At its driven end, the ball screw of a small positioning slide runs in a pair of angular contact bearings. This part keeps their outer rings in the housing.

The outer rings are 15 mm outside and 9 mm inside. They stand 0.1 to 0.6 mm out of the housing's flat face, which is 24 mm wide and 56 mm high. The housing has M3 threads 12 mm above and below the screw's axis. The slide's wall runs 12 mm beside the axis.

A locknut turns with the screw. Its nose, 8.5 mm across, bears on the inner ring and is 3.5 mm long; behind that the nut is 12 mm across. Nothing fixed may touch it.

When the slide is driven against its front stop, the screw pushes the bearings outward with up to 1,340 N. The slide works round the clock in clean air at 20 to 30 °C. We build 300 units a year, with one of these in each.

The rings stand proud, so this plate is a beam: the bearings push in its middle and two screws hold its ends. It is a flat piece of S355, 23 x 33 x 3 mm, laser-cut, tumbled and nickel-plated.

The nut sets the thickness. Its nose is 3.5 mm long, so 3 mm of plate leaves 0.5 mm to the turning body behind. The 12 mm bore clears the nose by 1.75 mm all round and still laps the outer ring by 1.5 mm.

Since I can't go thicker, the steel has to be strong. The rings stay on their seat only if each screw pulls harder than half the thrust, 670 N. Tightened to 0.45 N m, an M3 screw pulls with about 0.45 / (0.2 x 0.003) = 750 N. That pull bends the plate all the time; the thrust adds hardly anything, because the rings are far stiffer than the plate. It acts 12 mm out, and the ring's push is centred 4.3 mm out. Beside the bore the section is 11 x 3² / 6 = 16.5 mm³, so the stress is 750 x 7.7 / 16.5 = 350 MPa. S235 would bend; S355 holds, but only just. Its surface yields first, and the whole section gives way at 1.5 times the yield moment, about 1,140 N a screw, which leaves room for a pull that comes out too high. There is less room below: a quarter low, a screw pulls with only 560 N, 110 N short of half the thrust. The plate gives about 0.08 mm for 1,000 N a screw, so against the front stop the rings would then lift by about 0.01 mm, and go back afterwards. The plate still keeps them in the housing, at 670 x 7.7 / 16.5 = 313 MPa.

So the assembly drawing has to give the 0.45 N m. At 1.2 N m, usual for M3, each screw would pull with 2,000 N and bend the plate for good.

At 23 mm wide the plate stays 0.5 mm off the wall.

The part in OpenSCAD (millimetres):

```openscad
// Bearing retainer.

$fn = 96;

eps = 0.01;

SIDES = [1, -1];

CLEAR_3 = 3.4;
BLOCK_PASSAGE = 12;
RETAINER_W = 23;
RETAINER_H = 33;
RETAINER_T = 3;
RETAINER_R = 3;
RETAINER_SCREWS = [for (s = SIDES) [0, s * 12]];

// Through holes.
module bore(points, d, depth) {
    for (p = points)
        translate([p[0], p[1], -eps])
            cylinder(d = d, h = depth + 2 * eps);
}

module rectangle(size, radius) {
    offset(r = radius)
        square([size[0] - 2 * radius, size[1] - 2 * radius], center = true);
}

difference() {
    linear_extrude(height = RETAINER_T)
        rectangle([RETAINER_W, RETAINER_H], RETAINER_R);
    bore([[0, 0]], BLOCK_PASSAGE, RETAINER_T);
    bore(RETAINER_SCREWS, CLEAR_3, RETAINER_T);
}
```
